The last gear in a small robot's wheel drive turns the wheel shaft. Design it for 8,000 a year.

It meshes with a 10-tooth steel pinion, module 0.5, 20°, profile shift +0.35, at 11.75 mm centres, and must give 3.7:1. Take the shaft's 7.5 mm shoulder as z 0. Beyond it the shaft has a ground land of 6.02 mm up to z 2.3, then a knurl from z 2.5 to 4.5 with crests at 6.08 mm, hardened to 50 HRC. The pinion's teeth run from z −0.5 to 4.5; below that another gear turns. A bronze bush flange, 12 mm across, faces us at z 5.0 and takes the wheel's outward thrust.

Torque is 0.45 N m in steady use and about 1.8 N m when the wheel jams. Grease for life.

A jammed wheel sets the strength: 1.8 N m at a pitch radius of 9.25 mm is 195 N on the teeth. The gear is therefore 4.5 mm wide, using all of the pinion above the shoulder, and every root is one full arc instead of a sharp fillet.

The ratio gives 37 teeth. A profile shift of −0.35 matches the pinion's and keeps the given centres. The teeth are thinned by 0.08 mm for backlash.

It is metal injection moulded in 42CrMo4, which forms the teeth without cutting, then hardened and ground in the bore. It is tempered to about 40 HRC, softer than the knurl, so the knurl can bite.

The 6 mm bore presses on the land, which centres the gear, while the knurl carries the torque. A 0.3 mm lead-in starts it. A raised hub, 9 mm across and 0.3 mm high, meets the bush flange and takes the wheel's thrust.

The model, in CadQuery:

```python
"""Output gear."""

import math
import cadquery as cq

shaft_d = 6
lead_in = 0.3
module = 0.5
output_teeth = 37
shift, backlash, root_round = 0.35, 0.08, 0.3                              # each gap ends in one arc, root_round deep at least
output_w, output_hub_d, output_hub_h = 4.5, 9, 0.3


def at_angle(r, angle):
    return (r * math.cos(math.radians(angle)), r * math.sin(math.radians(angle)))


def drafted(d, height, draft):
    """A round boss that stands on z = 0 and is d across at its top."""
    return (
        cq.Workplane("XZ")
        .polyline([(0, 0), (d / 2 + height * math.tan(math.radians(draft)), 0), (d / 2, height), (0, height)])
        .close()
        .revolve(360, (0, 0, 0), (0, 1, 0))
    )


def gear_outline(teeth, profile_shift, thinning=0.0):
    """Involute teeth of 20 degrees with fully rounded roots, the first one along +x."""
    pressure, pitch_r = math.radians(20), module * teeth / 2
    base_r, tip_r, root_r = pitch_r * math.cos(pressure), pitch_r + module * (1 + profile_shift), pitch_r - module * (1.25 - profile_shift)
    involute = lambda a: math.tan(a) - a
    thickness = module * (math.pi / 2 + 2 * profile_shift * math.tan(pressure)) - thinning
    half = lambda r: math.degrees(thickness / 2 / pitch_r + involute(pressure) - involute(math.acos(min(base_r / r, 1))))
    start = max(base_r + 0.01, root_r + root_round)
    middle = (start + tip_r) / 2
    outline = cq.Workplane("XY").moveTo(*at_angle(start, -half(start)))
    for a in (360 * k / teeth for k in range(teeth)):
        outline = (
            outline
            .threePointArc(at_angle(middle, a - half(middle)), at_angle(tip_r, a - half(tip_r)))
            .threePointArc(at_angle(tip_r, a), at_angle(tip_r, a + half(tip_r)))
            .threePointArc(at_angle(middle, a + half(middle)), at_angle(start, a + half(start)))
            .threePointArc(at_angle(root_r, a + 180 / teeth), at_angle(start, a + 360 / teeth - half(start)))
        )
    return outline.close()


gear = (
    gear_outline(output_teeth, -shift, backlash)
    .extrude(output_w)
    .union(drafted(output_hub_d, output_hub_h, 12).translate((0, 0, output_w)))
    .faces("<Z")
    .workplane(origin=(0, 0, 0))
    .cskHole(shaft_d, shaft_d + 2 * lead_in, 90)
)

result = gear
```
